Design the moving block of a small height slide that carries a welding head. Datum: the lead screw's axis, at the level of the head's pivot. x points out of the channel, y across it, z along the screw; mm.

- Channel: floor at x = -12, front edges at x = 11, 44 wide inside, caps 96 apart. Travel at least 55.
- Two guide rods of 7.96 at y = ±14.5, x = 0, each with two plain bushes, 8 x 10 x 10
- Brass nut, 15.04 x 16, on the screw's axis; the screw is M12
- The head's arm is 18 thick with a 14 bore. It pivots about an x-axis at y = 3 with its near face at x = 21, and is clamped there. An M4 screw and cap keep it on.
- A pin, 5 x 12, stands 3 out of the face toward the arm, 15 from the pivot on the +y side
- The head weighs 50 N and loads the pivot with 7 N m in any direction
- Output: 300 a year

Everything here depends on how three bores lie to each other, so they are milled in one set-up, in a single block of 6061 with the pivot stub left on.

The block is 36 long, which gives 60 mm of travel. The bushes sit at both ends of their bores, 26 mm between centres. A moment of 7 N m then puts 7000 / 26 / 2 = 135 N on each bush, or 1.7 MPa.

The nut sits at mid-length, between the two pairs of bushes. Only 2 mm of metal separates its bore from theirs, and there its press fit can't squeeze the bushes' seats. A 15.5 mm entry lets it slide in freely up to its seat.

The stub is 13.95 mm and 18.1 long, 0.1 more than the arm, so the cap doesn't pinch a slackened arm. At its root 7 N m gives 26 MPa. The block clears the channel's sides by 0.5 mm and its floor by 1 mm.

The part in build123d (millimetres):

```python
"""Slider. Origin on the lead screw, level with the stub that carries the arm."""

from build123d import *

PITCH = {2: 0.4, 2.5: 0.45, 3: 0.5, 4: 0.7, 5: 0.8, 6: 1, 8: 1.25, 12: 1.75}
CORE = {2: 1.6, 2.5: 2.05, 3: 2.5, 4: 3.3, 5: 4.2, 6: 5, 8: 6.8, 12: 10.2}
RUN = 0.05
LEAD_IN = 0.5
END_PLAY = 0.1
SEAT = 0.02  # a hole for a bearing or a pressed pin is this much under size
BUSH_D = 10
SLIDE_FRONT = 11
SLIDE_FLOOR = -12
SLIDE_INNER = 44
GUIDE_Y = 14.5
SCREW_M = 12
NUT_D = 15
NUT_L = 16
NUT_ENTRY = 15.5
SLIDER_L, SLIDER_FACE, SLIDER_W, SLIDER_GAP = 36, 21, 47, 0.5
STUB_D = 14
STUB_Y = 3
LEAD_PIN_R = 15
LEAD_PIN_D = 5
LEAD_PIN_L = 12
LEAD_PIN_OUT = 3
ARM_W = 18
X = Vector(1, 0, 0)
Z = Vector(0, 0, 1)
CUT = Mode.SUBTRACT
UNDER, OVER = (Align.CENTER, Align.CENTER, Align.MAX), (Align.CENTER, Align.CENTER, Align.MIN)


def block(x0, x1, y0, y1, z0, z1, mode=Mode.ADD):
    with Locations(((x0 + x1) / 2, (y0 + y1) / 2, (z0 + z1) / 2)):
        Box(abs(x1 - x0), abs(y1 - y0), abs(z1 - z0), mode=mode)


def mouths(points, out):
    return Locations(*[Plane(p, z_dir=out) for p in points])


def level(points, z):
    return [(x, y, z) for x, y in points]


def holes(points, out, d, depth, lead=0):
    """Holes that open toward out, with a chamfer of lead at the mouth."""
    with mouths(points, out):
        Cylinder(d / 2, depth, align=UNDER, mode=CUT)
        if lead:
            Cone(d / 2, d / 2 + lead, lead, align=UNDER, mode=CUT)


def tapped(points, out, m, depth):
    """Threads at the major diameter; the core hole runs on for three pitches."""
    holes(points, out, m, depth)
    holes(points, out, CORE[m], depth + 3 * PITCH[m])


GUIDES = [(0, -GUIDE_Y), (0, GUIDE_Y)]

half, inner = SLIDER_L / 2, SLIDE_INNER / 2 - SLIDER_GAP
with BuildPart() as slider:
    block(SLIDE_FLOOR + 2 * SLIDER_GAP, SLIDER_FACE, -inner, inner, -half, half)
    block(SLIDE_FRONT + SLIDER_GAP, SLIDER_FACE, -SLIDER_W / 2, SLIDER_W / 2, -half, half)
    with mouths([(SLIDER_FACE, STUB_Y, 0)], X):
        Cylinder((STUB_D - RUN) / 2, ARM_W + END_PLAY, align=OVER)
    chamfer(slider.faces().sort_by(Axis.X)[-1].edges(), LEAD_IN)
    tapped([(SLIDER_FACE + ARM_W + END_PLAY, STUB_Y, 0)], X, 4, 10)
    holes([(SLIDER_FACE, STUB_Y + LEAD_PIN_R, 0)], X, LEAD_PIN_D - SEAT, LEAD_PIN_L - LEAD_PIN_OUT, 0.3)
    holes([(SLIDER_FACE, STUB_Y + LEAD_PIN_R, 0)], X, LEAD_PIN_D - 0.2, LEAD_PIN_L - LEAD_PIN_OUT + 0.7)
    holes([(0, 0, -half)], -Z, SCREW_M + 1, SLIDER_L)
    holes([(0, 0, -half)], -Z, NUT_D, half + NUT_L / 2)
    holes([(0, 0, -half)], -Z, NUT_ENTRY, half - NUT_L / 2, 0.3)
    holes(level(GUIDES, -half), -Z, BUSH_D, SLIDER_L, LEAD_IN)
    holes(level(GUIDES, half), Z, BUSH_D, 1, LEAD_IN)

result = slider.part
```
